Two industrial sockets bring power, signals and air to a cleanroom robot, and this part carries them inside a sheet-metal cable tray. Take the tray's centre line and the centre of the sleeper under it as datum. The tray is bent from 1.9 mm sheet with 2 mm inside radius, is 152.2 mm wide inside and runs 410 mm past the sleeper's centre without further support; the sleeper is 76.2 mm wide and has M6 threads at ±64 mm. The sockets stand 328 mm out, at ±36 mm, each on a base of 57 x 144 mm held by four M5 screws on 45 x 132 mm, which reach 5 mm below the base. The track's M5 earth screw belongs 155 mm out, 64 mm to one side. Plugging in presses with about 100 N. Forty are needed yearly.

The tray's sheet is too thin for socket threads and hangs free past the sleeper, so this plate must both hold threads and stiffen the overhang. Stainless 304, 6.35 mm thick, takes the screws' 5 mm of thread without nuts underneath, and gives the earth screw bare metal that does not rust.

The plate is 146 mm wide, which leaves 3.1 mm to each tray wall and clears the bends. It is 412 mm long, from just past the sleeper's centre to the far edge of the socket bases.

A push of 100 N acts 290 mm beyond the sleeper's edge: 29 N m on a section of 146 x 6.35² / 6 = 981 mm³, or 30 MPa. The plate alone would bend by about 1.4 mm.

It is laser-cut, with nine M5 threads and two 6.6 mm holes for the sleeper screws. It stays flat.

The part in CadQuery (millimetres):

```python
"""Inlet plate, its underside at z = 0. The tray's centre line is at x = 466 and the sleeper's centre at y = -535; outward is toward -y."""

import cadquery as cq

SIDES = (-1, 1)


def row(count, pitch, middle=0):
    return [middle + (k - (count - 1) / 2) * pitch for k in range(count)]


CLEARANCE = {3: 3.4, 4: 4.5, 5: 5.5, 6: 6.6, 8: 9, 10: 11, 12: 13.5, 16: 17.5}
SLEEPER_PITCH = 535
SLEEPER_YS = row(5, SLEEPER_PITCH)
TRAY_X = 466
TRAY_SCREW_XS = row(2, 128, TRAY_X)
INLET_XS, INLET_Y, INLET_THICK = row(2, 72, TRAY_X), -863, 6.35
INLET_SCREWS = [(22.5 * i, 66 * j) for i in SIDES for j in SIDES]
INLET_BASE = (57, 144, 7)
EARTH_AT = (TRAY_X + 64, -690)
GRIP_EDGE = 9
GRIP_SCREW_XS = [x - TRAY_X for x in TRAY_SCREW_XS]
GRIP_HALF = GRIP_SCREW_XS[1] + GRIP_EDGE

y_min, y_max = INLET_Y - INLET_BASE[1] / 2, SLEEPER_YS[1] + 12

result = (
    cq.Workplane("XY")
    .moveTo(TRAY_X, (y_min + y_max) / 2)
    .rect(2 * GRIP_HALF, y_max - y_min)
    .extrude(INLET_THICK)
    .edges("|Z")
    .fillet(4)
    .faces(">Z")
    .workplane(origin=(0, 0, 0))
    .pushPoints([EARTH_AT, *((x + u, INLET_Y + v) for x in INLET_XS for u, v in INLET_SCREWS)])
    .hole(5)
    .faces(">Z")
    .workplane(origin=(0, 0, 0))
    .pushPoints([(x, SLEEPER_YS[1]) for x in TRAY_SCREW_XS])
    .hole(CLEARANCE[6])
)
```
